Two servo motors ride behind the robot's elbow and turn with the forearm. This piece joins their mounting plate to the forearm's gear.

The gear's rear face is the datum. The gear has a 70 bore, and six M6 screws and a 6 mm dowel on a 110 circle come through it. The motor plate is a disc of 223.85, 12 thick, and its rear face must lie at 54. It is fixed by six M5 and a 5 mm pin on a 210 circle. Two shaft couplings, 26 across and 52 either side of the axis, are already in place when this piece goes on. They start at 2 and end at 47.

Each motor weighs 3.7 kg, with its middle about 87 behind the plate. A spool of cables is screwed to the rear ends of both motors and turns with them; it weighs about 1.7 kg, with its middle about 190 behind the plate. A gearbox housing that stands still comes within 119 of the axis, and a fixed cover ends 2 ahead of the datum. To set the forearm's zero, a gauge with two 5 mm pins bridges from a hole in the cover's rim, 8 ahead of the datum, to one in the outside of this piece. Seen from behind at that zero, and counted anticlockwise from the gearbox housing, the couplings stand at 0 and 180°, the M6 screws every 60° from 30° with their dowel at 60°, the M5 every 60° from 0° with their pin at 90°, and the zero holes at 230°. Build rate: 200 a year.

Everything here is round and centred on one axis, so this is a turned cup in aluminium 6061-T6.

A spigot of 69.96, 3 long, centres it in the gear. The floor is 8 thick and carries the six M6 screws and the dowel. Two 28 mm holes let it slide over the couplings with 1 mm all round.

The outside is 234, which leaves 2 mm to the gearbox housing as it turns. Inside, a bore of 196 clears the couplings and the screw heads. At the rear it opens to 224 to centre the motor plate on a shoulder 42 from the gear's face; with 12 mm of plate, the motors sit at 54. The shoulder is 14 wide, enough for M5 threads 11 deep on the 210 circle. The rim ends 2 mm beyond the plate. A reamed 5 mm hole, 5 deep in the outside and 6 behind the gear's face, takes the zero gauge's pin.

The two motors load it with 7.4 × 9.81 × 0.14 ≈ 10 N m at the gear, and the cable spool with 1.7 × 9.81 × 0.245 ≈ 4 N m. The motor plate adds less than 1, so the weight comes to only about 15 N m.

The model, in build123d:

```python
"""Front ring. z runs to the rear along its axis, and the gear's rear face, the datum, lies at z = 111. x points at the gearbox housing when the forearm is at zero."""

import math
from dataclasses import dataclass
from build123d import *

PLAY = 0.04
LEAD = 0.5
ZERO_D, ZERO_DEPTH = 5, 5  # a pair of reamed holes lines up at the zero of each axis, and a gauge with two pins bridges it
PITCH = {3: 0.5, 4: 0.7, 5: 0.8, 6: 1, 8: 1.25, 12: 1.75, 16: 1.5, 23: 1}
CLEARANCE = {3: 3.4, 4: 4.5, 5: 5.5, 6: 6.6, 8: 9, 12: 13.5, 16: 18}
COUNTERBORE = {4: 8, 5: 10, 6: 11, 8: 14, 12: 20}
SPINDLE_PCD = 110
SHAFT_Z = 52
WHEEL_BORE = 70
RING_D, RING_X, RING_BORE, RING_FLOOR = 234, (111, 167), 196, 8
MOTOR_PLATE_D, MOTOR_PLATE_T, MOTOR_PLATE_PCD, WRIST_MOTOR_X = 224, 12, 210, 165
COUPLING_D = 26
ROLL_ZERO = 230
TO_X = Rot(0, 90, 0)


def polar(r, degrees):
    return r * math.cos(math.radians(degrees)), r * math.sin(math.radians(degrees))


def circle(frame, pcd, count, start=0):
    """Places on a bolt circle."""
    return [frame * Rot(0, 0, start + 360 * k / count) * Pos(pcd / 2, 0, 0) for k in range(count)]


def chamfered(profile):
    """Corners (r, z) of a half section; a third number chamfers that corner."""
    out = []
    for before, here, after in zip(profile[-1:] + profile, profile, profile[1:] + profile[:1]):
        if len(here) == 2:
            out.append(here)
            continue
        for other in (before, after):
            share = here[2] / math.dist(here[:2], other[:2])
            out.append((here[0] + (other[0] - here[0]) * share, here[1] + (other[1] - here[1]) * share))
    return out


def half_section(profile, axis=Axis.Z):
    """The sketch to revolve about z, or about x."""
    return Face(Wire.make_polygon([(r, 0, z) if axis == Axis.Z else (z, 0, r) for r, z in chamfered(profile)]))


@dataclass
class Holes:
    """A pattern of like holes. Each place lies at the mouth, with z pointing out of the metal."""
    places: list
    d: float
    depth: float
    through: bool = True
    thread: int = 0
    tapped: float = 0
    sink: float = 0
    sunk: float = 0
    reamed: bool = False
    cone: float = 0

    def cutter(self):
        profile = [(0, 0)] + ([(self.sink / 2, 0), (self.sink / 2, -self.sunk)] if self.sunk else [])
        if self.thread:
            profile += [(self.thread / 2, -self.sunk), (self.thread / 2, -self.tapped)]
        if self.cone:
            profile.append((self.cone / 2, 0))
        if self.tapped < self.depth:
            profile += [(self.d / 2, (self.d - self.cone) / 2 if self.cone else -(self.tapped or self.sunk)), (self.d / 2, -self.depth)]
        profile.append((0, -self.depth - (0 if self.through else 0.3 * self.d)))
        return Solid.revolve(half_section(profile), 360, Axis.Z)

    def seats(self, frame=Location(), above=0):
        """Where the heads of the screws bear."""
        return [frame * place * Pos(0, 0, above - self.sunk) for place in self.places]


def tapped(places, thread, length, through=False, **spot_face):
    core = round(thread - PITCH[thread] + 0.01, 1)
    return Holes(places, core, length if through else length + 3 * PITCH[thread], through, thread, length, **spot_face)


def clear(places, screw, depth, sunk=0):
    return Holes(places, CLEARANCE[screw], depth, sink=COUNTERBORE[screw] if sunk else 0, sunk=sunk)


def reamed(places, d, depth, through=False):
    return Holes(places, d, depth, through, reamed=True)


def zero_hole(place):
    return reamed([place], ZERO_D, ZERO_DEPTH)


def drill(*patterns):
    """Cuts hole patterns into the part that is being built."""
    for holes in patterns:
        cutter = holes.cutter()
        add([cutter.moved(place) for place in holes.places], mode=Mode.SUBTRACT)


def turned(profile, *patterns):
    """A piece that is one revolved section with its holes."""
    with BuildPart() as piece:
        revolve(half_section(profile), Axis.Z)
        drill(*patterns)
    return piece.part


SPINDLE_SCREWS, SPINDLE_DOWEL = circle(Location(), SPINDLE_PCD, 6, 30), Pos(*polar(SPINDLE_PCD / 2, 60), 0)
SHAFT_PLACES = [Pos(side * SHAFT_Z, 0, 0) for side in (-1, 1)]
RING_INSIDE, MOTOR_PLATE_X = RING_X[0] + RING_FLOOR, WRIST_MOTOR_X - MOTOR_PLATE_T
RING = [(WHEEL_BORE / 2 - 5, RING_X[0] - 3), ((WHEEL_BORE - PLAY) / 2, RING_X[0] - 3, LEAD), ((WHEEL_BORE - PLAY) / 2, RING_X[0]), (RING_D / 2, RING_X[0], 1), (RING_D / 2, RING_X[1], 1),
        (MOTOR_PLATE_D / 2, RING_X[1], LEAD), (MOTOR_PLATE_D / 2, MOTOR_PLATE_X), (RING_BORE / 2, MOTOR_PLATE_X), (RING_BORE / 2, RING_INSIDE, 2), (WHEEL_BORE / 2 - 5, RING_INSIDE)]
PLATE_SCREWS, PLATE_DOWEL = circle(Location(), MOTOR_PLATE_PCD, 6), Pos(0, MOTOR_PLATE_PCD / 2, 0)
RING_SCREW_HOLES = clear([Pos(0, 0, RING_INSIDE) * p for p in SPINDLE_SCREWS], 6, RING_FLOOR)
RING_HOLES = [RING_SCREW_HOLES, reamed([Pos(0, 0, RING_INSIDE) * SPINDLE_DOWEL], 6, RING_FLOOR, True), Holes([Pos(0, 0, RING_INSIDE) * p for p in SHAFT_PLACES], COUPLING_D + 2, RING_FLOOR),
              tapped([Pos(0, 0, MOTOR_PLATE_X) * p for p in PLATE_SCREWS], 5, 11), reamed([Pos(0, 0, MOTOR_PLATE_X) * PLATE_DOWEL], 5, 9),
              zero_hole(Rot(0, 0, ROLL_ZERO) * Pos(RING_D / 2, 0, RING_INSIDE - 2) * TO_X)]

result = turned(RING, *RING_HOLES)
```
